An ion source's anode is held down from the front by this part, which also screens the insulators behind it from plasma and sputtered metal. Heights are from the anode's top face.

- Anode: 66 mm across, 41.5 mm mouth that must stay open, up to 850 °C.
- Four 10-32 screws, 43.5 mm from the axis at 45°, 135°, 225° and 315°, run down to a carrier at −16 mm. They are tightened to 0.5 N m and must stay tight through heating.
- The part is at 170 V. Keep 1 mm from other potentials.
- Around it is an earthed shell, 137.6 mm inside.
- Six rods pass through, 57 mm from the axis at 0°, 45°, 135°, 180°, 225° and 315°. The thickest is 9.2 mm across.
- The pole piece starts at +16 mm.
- It must not disturb the magnetic field, nor shed flakes of deposit.

The source is built 150 times a year.

Clamping needs only a ring, but screening needs a plate that nearly fills the shell. At 133 mm across, it leaves (137.6 − 133) / 2 = 2.3 mm to earth. Six 13 mm holes pass the rods with at least (13 − 9.2) / 2 = 1.9 mm round them, and 3 mm of rim remains outside.

A recess 66.6 mm wide and 2 mm deep centres the anode. Above it, a lip bevelled to 0.2 mm at its 63 mm bore holds the anode's edge and leaves the mouth open.

The plate is 4 mm thick and rests on nothing but the anode. The screws pull at a radius of 43.5 mm, outside the anode's 33 mm, with about 0.5 N m / (0.2 × 4.83 mm) = 520 N each. The plate bends slightly between them and acts as their spring.

Stainless steel 304 is nonmagnetic and takes the heat. A laser-cut blank saves turning the disc from thick bar; it is then turned and drilled. Bead blasting makes deposits cling.

The model, in build123d:

```python
"""Front support. z = 0 is its back face, 2 mm below the anode's top face; z points to the front."""

from collections import namedtuple
from math import cos, radians, sin
from build123d import *

Thread = namedtuple("Thread", "name d pitch drill clear")
NO10 = Thread("10-32", 4.83, 0.794, 4.05, 5.3)
EDGE = 0.4  # half of this is left of the lip at its bore
ROD_R = 57
TIE_ANGLES, CATHODE_ANGLES, KNOB_ANGLES = (0, 180), (45, 225), (315, 135)
SCREW_R, CLAMP_ANGLES = 43.5, (45, 135, 225, 315)
ANODE_D = 66
SEAT_PLAY = 0.6
FRONT_BORE, FRONT_LIP = 63, 2
FRONT_D, FRONT_T, FRONT_HOLE = 133, 4, 13
UP = (Align.CENTER, Align.CENTER, Align.MIN)


def spots(r, *angles):
    return [(r * cos(radians(a)), r * sin(radians(a))) for a in angles]


def disc(d, z0, z1, at=((0, 0),), mode=Mode.ADD):
    with Locations(*[(x, y, z0) for x, y in at]):
        Cylinder(d / 2, z1 - z0, align=UP, mode=mode)


def holes(d, z0, z1, at=((0, 0),)):
    disc(d, z0, z1, at, Mode.SUBTRACT)


def bevel(size, *circles):
    """Chamfers the round edges about the axis that are given as (diameter, height)."""
    chamfer([e for e in edges().filter_by(GeomType.CIRCLE) for d, z in circles
             if abs(e.radius - d / 2) < 0.001 and (e.arc_center - Vector(0, 0, z)).length < 0.001], size)


with BuildPart() as front:
    disc(FRONT_D, 0, FRONT_T)
    holes(FRONT_BORE, 0, FRONT_T)
    bevel(FRONT_LIP - EDGE / 2, (FRONT_BORE, FRONT_T))
    holes(ANODE_D + SEAT_PLAY, 0, FRONT_T - FRONT_LIP)
    holes(NO10.clear, 0, FRONT_T, spots(SCREW_R, *CLAMP_ANGLES))
    holes(FRONT_HOLE, 0, FRONT_T, spots(ROD_R, *TIE_ANGLES, *CATHODE_ANGLES, *KNOB_ANGLES))

result = front.part
```
